- Two of these lift the ram of a hand notcher after each cut, one at each side of the cam.
- Upper end: turns on a 53.9 mm round boss of the cam.
- Lower end: on a 19.96 mm pin that carries a roller.
- On the way down, the cam's 35 mm radius pushes the roller's 23 mm radius. The links must take none of that push.
- Space for each link: 5.2 mm between drum and frame.
- Worst load: the user heaves up with 500 N on jammed blades, which puts 33 kN on the pair.
- Oiled by hand; 2,000 a year.

Drum and roller touch at 35 + 23 = 58 mm between centres, so the eyes are 58 mm apart. The large eye is 54 mm, a running fit on the boss. The small one is 20.2 mm, 0.24 mm slack on its pin, so the roller meets the drum before the link can push.

The 5.2 mm space takes 4.76 mm plate. Around the eyes the outline has radii of 34 and 17 mm, joined by tangents, which leaves about 7 mm of metal at each eye. With 16.5 kN per link, the small eye sees 16,500 / (2 x 6.9 x 4.76) = 251 MPa. S355 carries that; plain S235 would yield.

The blank is laser cut with both eyes under size. They are then bored in one set-up, which fixes their distance, and the link is blackened.

The model, in FreeCAD:

```python
"""Link. The large eye at the origin, the small one along -Y."""

from math import asin, cos, sin
import FreeCAD as App
import Part
from FreeCAD import Vector

BORE = 20
CAM_D = 70
ROLLER_D = 46
LINK_T, LINK_R, LINK_EYES, LINK_L = 4.76, (34, 17), (54, BORE + 0.2), (CAM_D + ROLLER_D) / 2


def both_sides(half):
    """The corners of a symmetric outline from those of its right half."""
    return half + [Vector(-p.x, p.y, 0) for p in reversed(half) if abs(p.x) > 1e-6]


flank = asin((LINK_R[0] - LINK_R[1]) / LINK_L)
a, b, c, d = both_sides([Vector(r * cos(flank), y - r * sin(flank), 0) for r, y in zip(LINK_R, (0, -LINK_L))])
outline = Part.Wire([
    Part.LineSegment(b, a).toShape(),
    Part.Arc(a, Vector(0, LINK_R[0], 0), d).toShape(),
    Part.LineSegment(d, c).toShape(),
    Part.Arc(c, Vector(0, -LINK_L - LINK_R[1], 0), b).toShape(),
])
link = Part.Face(outline).extrude(Vector(0, 0, LINK_T))
link = link.cut(Part.makeCylinder(LINK_EYES[0] / 2, LINK_T + 2, Vector(0, 0, -1)))
# slack, so that the roller alone takes the cutting force
link = link.cut(Part.makeCylinder(LINK_EYES[1] / 2, LINK_T + 2, Vector(0, -LINK_L, -1)))

result = link
Part.show(result)
```
